The forearm of a welding robot turns about its own length and carries the wrist. Distances count forward from its rear face.
- Rear face: a reducer's output, with ten M12 screws on a 125 mm circle. A drive shaft's bearing, 68 mm outside and 15 mm wide, sits in its centre.
- A roller bearing of 200 mm bore lies from 156 to 180 mm, and a lip seal for 220 mm from 183 to 195 mm. The rear end enters through this bearing. The reducer locates the forearm endways.
- Front face at 900 mm: the wrist has a 180 mm pilot 12 mm long with an O-ring, a 10 mm dowel 106 mm above the centre, and eight M12 bolts at (±102, ±76) and (±76, ±102).
- Hose clamps need seats on the left side at 275–350, 490–650 and 750–850 mm, 42 mm above and below the middle.
- A mastering gauge sets the forearm's zero. It joins a 5 mm hole on top of the fixed housing, at 167 mm and 149 mm above the middle, to one on top of the forearm at 215 mm.
- Load: 120 kg at 1,630 mm; treble it for the wrist's weight and hard stops. Speed 210°/s.
- Keep it light. 1,500 a year.

Weight at the end of an arm costs motor torque, so this is a hollow A356 casting. A sand core forms the inside, which is wider in the middle than at either end.

The tube tapers from 241 to 222 mm outside, with walls of about 12.5 mm. Bending is worst at the bearing's journal, 200 mm outside and about 177 inside: 3 × 1,177 N × 1,450 mm / 304,000 mm³ = 17 MPa. Stiffness matters more, and the plain payload bends the tube by only about 0.3 mm at its own position.

The rear end is slimmer than 200 mm, to pass the roller bearing. The journal's shoulder stands 0.5 mm clear of that bearing, because the reducer locates the tube. The front grows into a 240 mm square flange, 24 mm thick, which puts the bolts outside the tube's wall.

Six raised pads take the hose clamps. The seal runs on the machined aluminium at 0.4 m/s, which saves a sleeve but needs watching for wear.

The model, in CadQuery:

```python
"""Forearm. It turns about x, the robot's axis J4; x points forward, y left and z up.

The rear face lies at x = -60, so a distance from that face is x + 60.
"""

from math import radians, tan
import cadquery as cq

GRIP = 0.03  # on a shaft that is pressed in
WARM = 0.0003  # of the diameter, off a bearing's seat in aluminium: it still grips 35 K warmer
SEAL_GAP = 2.4
LEAD = 0.8  # lead-in chamfer
DRILL_POINT = 140


def four(u, v):
    return [(u, v), (-u, v), (-u, -v), (u, -v)]


def turned(profile):
    """A profile (diameter, x, and a radius where the corner has one) revolved about x."""
    points = [(x, d / 2) for d, x, *_ in profile]
    sketch = cq.Sketch().polygon(points + points[:1])
    for d, x, *radius in profile:
        if radius:
            corner = cq.selectors.NearestToPointSelector((x, d / 2, 0))
            sketch = sketch.vertices(corner).fillet(radius[0]).reset()
    return cq.Workplane("XY").placeSketch(sketch).revolve(360, (0, 0, 0), (1, 0, 0))


def blind_hole(d, depth, core, deep, above=0):
    """A hole down from z = 0, with the rest of its drilled hole below it."""
    tip = deep + core / 2 / tan(radians(DRILL_POINT / 2))
    return (
        cq.Workplane("XZ")
        .polyline([(0, above), (d / 2, above), (d / 2, -depth), (core / 2, -depth), (core / 2, -deep), (0, -tip)])
        .close()
        .revolve(360, (0, 0, 0), (0, 1, 0))
        .val()
    )


J4_FACE = -60  # output face of the J4 reducer
J4_BEARING_X = 96
J4_BEARING_END = 120
TUBE_END, TUBE_FLANGE_T, NECK = 840, 24, 240
WRIST_BOLTS = four(102, 76) + four(76, 102)
HOSE_PADS_X, HOSE_PADS_Z = ((215, 290), (430, 590), (690, 790)), (-42, 42)
WRIST_PILOT, WRIST_DOWEL = 180, [(0, 106)]
JOURNAL_END, TRACK_END = J4_BEARING_END + 0.5, 137  # the reducer locates the tube, so its shoulder stands clear of the bearing
JOURNAL = 200 + 2 * GRIP
SEAL_TRACK = 220
BEARING_SEAT = round(68 * (1 - WARM), 2)

# tube, with the journal and the seal track
body = turned([
    (0, J4_FACE),
    (156 + 4 * 3 / 123, J4_FACE),
    (160, 60, 10),
    (186, J4_BEARING_X - 4),
    (JOURNAL - 2 * LEAD, J4_BEARING_X - 4),
    (JOURNAL, J4_BEARING_X - 4 + LEAD),
    (JOURNAL, JOURNAL_END),
    (SEAL_TRACK - 2 * LEAD, JOURNAL_END),
    (SEAL_TRACK, JOURNAL_END + LEAD),
    (SEAL_TRACK, TRACK_END),
    (241 - 19 * 3 / 696, TRACK_END),
    (222, TUBE_END - 10),
    (0, TUBE_END - 10),
])

# wrist flange, and the step inside its bolt seat
flange = (
    cq.Workplane("YZ", origin=(TUBE_END - TUBE_FLANGE_T, 0, 0))
    .rect(NECK, NECK)
    .extrude(TUBE_FLANGE_T)
    .edges("|X")
    .fillet(56)
)
step = cq.Workplane("YZ", origin=(TUBE_END - TUBE_FLANGE_T - 3, 0, 0)).circle(227 / 2).extrude(10)
body = body.union(flange.union(step))

# hose clamp pads
for low, high in HOSE_PADS_X:
    pads = (
        cq.Workplane("XZ", origin=((low + high) / 2, 80, 0))
        .pushPoints([(0, z) for z in HOSE_PADS_Z])
        .slot2D(high - low + 20, 20)
        .extrude(-40)
        .faces(">Y")
        .edges()
        .fillet(3)
    )
    body = body.union(pads)

# cavity, with the shaft bearing seat and the wrist pilot
body = body.cut(turned([
    (0, J4_FACE),
    (BEARING_SEAT + 2 * LEAD, J4_FACE),
    (BEARING_SEAT, J4_FACE + LEAD),
    (BEARING_SEAT, J4_FACE + 16),
    (58, J4_FACE + 16),
    (58, -20),
    (120, -16, 12),
    (124, 62, 30),
    (174, 104, 15),
    (177, 120, 15),
    (215, 154, 20),
    (198, 812, 10),
    (168, 820),
    (168, TUBE_END - 12 - SEAL_GAP),
    (WRIST_PILOT, TUBE_END - 12 - SEAL_GAP),
    (WRIST_PILOT, TUBE_END - LEAD),
    (WRIST_PILOT + 2 * LEAD, TUBE_END),
    (0, TUBE_END),
]))

# wrist bolts
body = body.cut(
    cq.Workplane("YZ", origin=(TUBE_END - TUBE_FLANGE_T, 0, 0))
    .pushPoints(WRIST_BOLTS)
    .circle(13.5 / 2)
    .extrude(TUBE_FLANGE_T)
)

# dowel
dowel = blind_hole(10, 13, 9.7, 14.5)
body = body.cut(
    cq.Workplane("YZ", origin=(TUBE_END, 0, 0))
    .pushPoints(WRIST_DOWEL)
    .eachpoint(lambda loc: dowel.moved(loc), True)
)

# J4 zero hole: one on each side of a joint: the two take a mastering gauge when the axis is at zero
zero_hole = blind_hole(5, 7, 4.7, 8.5, above=1)
body = body.cut(cq.Workplane(obj=zero_hole).translate((155, 0, 120.3)))

# carrier bolts, M12
carrier_bolt = blind_hole(12, 26, 10.3, 26 + 3 * 1.75)
body = body.cut(
    cq.Workplane(cq.Plane(origin=(J4_FACE, 0, 0), xDir=(0, 1, 0), normal=(-1, 0, 0)))
    .polarArray(125 / 2, 0, 360, 10)
    .eachpoint(lambda loc: carrier_bolt.moved(loc), True)
)

result = body
```
